Four of these posts hold the lid board of a toy robot above its floor board. They take the grip of a child's hand and the knocks of a fall.

Heights are from the floor board's top face:

- the floor board is 1.6 mm thick; an M2.5 × 8 screw comes up through it;
- the lid board, also 1.6 thick, has its underside at 45.5 mm, and a 1.5 mm sheet flange is clamped between it and the post; another M2.5 × 8 screw comes down through both.

A servo's flat side stands 2.9 mm from the post's axis, and on the opposite side a wall stands 4.5 mm from it. The post must be held from turning while the screws are driven. Quantity: 8,000 a year.

The length follows from the stack: 45.5 − 1.5 = 44 mm.

Hexagon bar gives flats for a spanner without milling. At 5 mm across flats, with a flat facing the servo, 0.4 mm remains between them; a 6 mm hexagon would overlap the servo by 0.1. The bar is 6061 aluminium, sawn, then faced, drilled and tapped at both ends on a lathe.

The lower screw enters 8 − 1.6 = 6.4 mm and the upper one 8 − 3.1 = 4.9 mm. Both ends get the same 7.5 mm of M2.5 thread, so the post can't be fitted the wrong way up. The 2.05 mm tapping hole goes 9.5 deep to leave room for the tap's lead. The wall outside the thread is 1.25 mm at the flats. Each mouth is countersunk to 3 mm so that the screw starts easily.

CAD program (CadQuery, mm):

```python
"""Pillar. Joins the two boards"""

import math

import cadquery as cq

SHEET = 1.5
M2_5 = 2.5
BODY_H = 45.5
PILLAR_FLATS, PILLAR_L, PILLAR_THREAD, PILLAR_DRILLED = 5, BODY_H - SHEET, 7.5, 9.5
PILLAR_TAP_DRILL, PILLAR_MOUTH = 2.05, 3

pillar = (
    cq.Workplane("XY")
    .polygon(6, PILLAR_FLATS / math.cos(math.pi / 6))
    .extrude(PILLAR_L)
)
for end in (">Z", "<Z"):
    pillar = (
        pillar.faces(end).workplane()
        .cskHole(M2_5, PILLAR_MOUTH, 90, depth=PILLAR_THREAD)
        .faces(end).workplane()
        .hole(PILLAR_TAP_DRILL, PILLAR_DRILLED)
    )

result = pillar
```
